In a drone's camera mount, two parallel 2 mm plates stand 30 mm apart, and a third plate, also 2 mm, has to be fixed at right angles between them. Design the piece that joins all three: each parallel plate offers one 3.4 mm hole, both on one line, and the third plate has two holes, 7 mm apart along that line and centred between the other two plates. The third plate stands upright, reaches forward through a 2.3 mm wide slot in the front plate, its middle 5 mm beside that plate's hole, and carries up to 5 N, 76 mm ahead of the piece's middle; sixty are needed a year, for dry outdoor use.

Three plates meeting squarely need a small block with true faces, and square bar already has four of them. I saw 8 x 8 mm 6061 bar a little over length and mill both ends square, to 30 mm, which also sets the distance between the parallel plates, then drill, tap and anodise it. Half the bar's 8 mm and half the third plate's 2 mm make up the 5 mm from hole to slot.

Each end has an M3 thread 5.5 mm deep in a 7 mm drilled hole. A 6 mm screw through the plate uses 4 mm of it. With one screw at each end, it is the slot round the third plate that keeps the block from turning about their line. Two M3 threads cross the bar, 7 mm apart, and go right through, so the third plate can be screwed to either side.

If the two cross screws alone resist the load, 5 x 76 / 7 gives about 54 N on each, and half of the 5 N itself brings the front one to 57 N. This acts across the screws, so their grip on the plate must hold it: tightened to 0.6 N m, an M3 screw clamps with about 0.6 / (0.2 x 0.003) = 1,000 N, which at a friction of 0.15 holds 150 N. An 8 mm screw through the plate has 6 mm of thread there, which is ample.

The end holes stop 3 mm short of the cross holes, so the threads never break into each other.

The part in FreeCAD (millimetres):

```python
"""Corner block."""

import FreeCAD as App
import Part
from FreeCAD import Vector

M3 = 3
M3_PITCH = 0.5
FRAME_L = 30
BLOCK = 8
BLOCK_SCREWS = 7
BLOCK_TAP = 5.5
BLOCK_DRILL = 7

block = Part.makeBox(FRAME_L, BLOCK, BLOCK, Vector(-FRAME_L / 2, -BLOCK / 2, -BLOCK / 2))

holes = []
for side in (-1, 1):
    holes.append(Part.makeCylinder(M3 / 2, BLOCK,
                                   Vector(side * BLOCK_SCREWS / 2, -BLOCK / 2, 0),
                                   Vector(0, 1, 0)))
for side in (-1, 1):
    end = Vector(side * FRAME_L / 2, 0, 0)
    inward = Vector(-side, 0, 0)
    tap = Part.makeCylinder(M3 / 2, BLOCK_TAP, end, inward)
    drill = Part.makeCylinder((M3 - M3_PITCH) / 2, BLOCK_DRILL, end, inward)
    holes += [tap, drill]

for hole in holes:
    block = block.cut(hole)

result = block.removeSplitter()
Part.show(result)
```
